- Covers the brake and encoder on the back of a traction motor that turns with a steered wheel.
- Datum: the motor's rear face, 124 mm across, with four M4 threads on a 114 mm circle at 45°.
- Inside: a brake 80 mm across and 30 mm long, with an encoder behind it that ends at 50 mm. A release lever bows round the brake at a radius of 46 mm.
- On one side the lever's arm, two leads and a fixed arm for the release cable's sheath, 4 mm thick and flat on the datum, come out. They lie within 16 mm of the centre line and up to 45 mm from the datum.
- It must come off without undoing lever or leads.
- Room: a chassis rail lies 75 mm behind the motor's rear face. The motor swings past it, about an upright axis 165 mm ahead of that face. The rail's front end lies 30 mm to the vehicle's rear of that axis; just forward of it the way is open.
- Dust, and the odd knock during service.
- 120 a year.

The contents are round, so the cover is a round cup, turned from 6061. At 120 a year that needs no press tool, and aluminium keeps the swinging end light.

The cup is 104 mm outside with a 3 mm wall, which clears the lever's bow by 3 mm. It is 57 mm long with a 3 mm end, so there are 4 mm behind the encoder, and its edge swings at 228 mm from the axis, 12 mm clear of the rail.

At its foot a flange, 5 mm thick, widens to the motor's own 124 mm and takes the four M4 screws. Their heads sit just outside the cup's wall.

One slot, 36 mm wide, starts at the open end and runs 48 mm up the side. Both arms and the leads pass through it, and because it is open at the foot, the cover slides straight off over them. To clear the encoder it needs 50 + 57 = 107 mm behind the motor, and with the wheel straight the rail leaves only 75. So the wheel is first steered about 10°, with the motor's end toward the vehicle's front; the cover then passes the rail's end with 9 mm to spare. The slot lets some dust in; I accept that rather than unplug a brake to look at it.

The model, in build123d:

```python
"""Brake cover. It slides on past the release lever and the leads of brake and encoder."""

from math import cos, radians, sin
from build123d import *

CLEAR = {3: 3.4, 4: 4.5, 5: 5.5, 6: 6.6, 8: 9, 10: 11, 12: 13.5}  # ISO 273
LEAD_IN = 0.5
COVER_CIRCLE = 114
BRAKE = 30
ENCODER = 20
BRAKE_COVER = (104, 57, 3)
COVER_NOTCH = 36
UP = (0, 0, 1)
AFT = (1, 0, 0)
RIGHT = (0, 1, 0)
HIGH = (Align.CENTER, Align.CENTER, Align.MAX)


def on(point, z_dir, x_dir=None):
    """A place at the point, with its z along z_dir."""
    return Location(Plane(point, x_dir=x_dir or (RIGHT if abs(z_dir[0]) > 0.99 else AFT), z_dir=z_dir))


def circle(count, diameter, start=0):
    return [(diameter / 2 * cos(a := radians(start + 360 * k / count)), diameter / 2 * sin(a)) for k in range(count)]


def at(z, points):
    return [(x, y, z) for x, y in points]


def outline(corners, radii=()):
    """A polygon, rounded at the corners that have a radius."""
    turn = sum(a[0] * b[1] - a[1] * b[0] for a, b in zip(corners, [*corners[1:], corners[0]]))
    with BuildSketch(mode=Mode.PRIVATE) as shape:
        Polygon(*(corners if turn > 0 else corners[::-1]), align=None)
        for corner, radius in zip(corners, radii):
            if radius:
                fillet(shape.vertices().sort_by_distance((*corner, 0))[0], radius)
    return shape.sketch


def panel(x0, x1, y0, y1, radius=0):
    return outline([(x0, y0), (x1, y0), (x1, y1), (x0, y1)], radius if isinstance(radius, list) else [radius] * 4)


def chamfered(corners):
    """Corners (r, z) of a turned profile; a third figure is a chamfer there."""
    points = []
    for before, corner, after in zip([corners[-1], *corners], corners, [*corners[1:], corners[0]]):
        here = Vector(corner[:2])
        points += [tuple(here + (Vector(other[:2]) - here).normalized() * corner[2])[:2] for other in (before, after)] if len(corner) > 2 else [corner]
    return points


def turned(corners):
    with BuildPart(mode=Mode.PRIVATE) as body:
        revolve(Plane.XZ * outline(chamfered(corners)), Axis.Z)
    return body.part


def drill(points, diameter, depth, out=UP):
    with Locations(*[on(point, out) for point in points]):
        Cylinder(diameter / 2, depth, align=HIGH, mode=Mode.SUBTRACT)


COVER_SCREWS = circle(4, COVER_CIRCLE, 45)


def brake_cover_profile():
    outside, high, wall = BRAKE_COVER
    return [(outside / 2 - wall, 0, LEAD_IN), (COVER_CIRCLE / 2 + 5, 0), (COVER_CIRCLE / 2 + 5, 5, LEAD_IN), (outside / 2, 5), (outside / 2, high, 2), (0, high), (0, high - wall), (outside / 2 - wall, high - wall)]


def cover_notch():
    return panel(-COVER_NOTCH / 2, COVER_NOTCH / 2, BRAKE_COVER[0] / 4, COVER_CIRCLE / 2 + 20)


with BuildPart() as cover:
    add(turned(brake_cover_profile()))
    extrude(cover_notch(), BRAKE + ENCODER - 2, mode=Mode.SUBTRACT)
    drill(at(5, COVER_SCREWS), CLEAR[4], 5)

result = cover.part
```
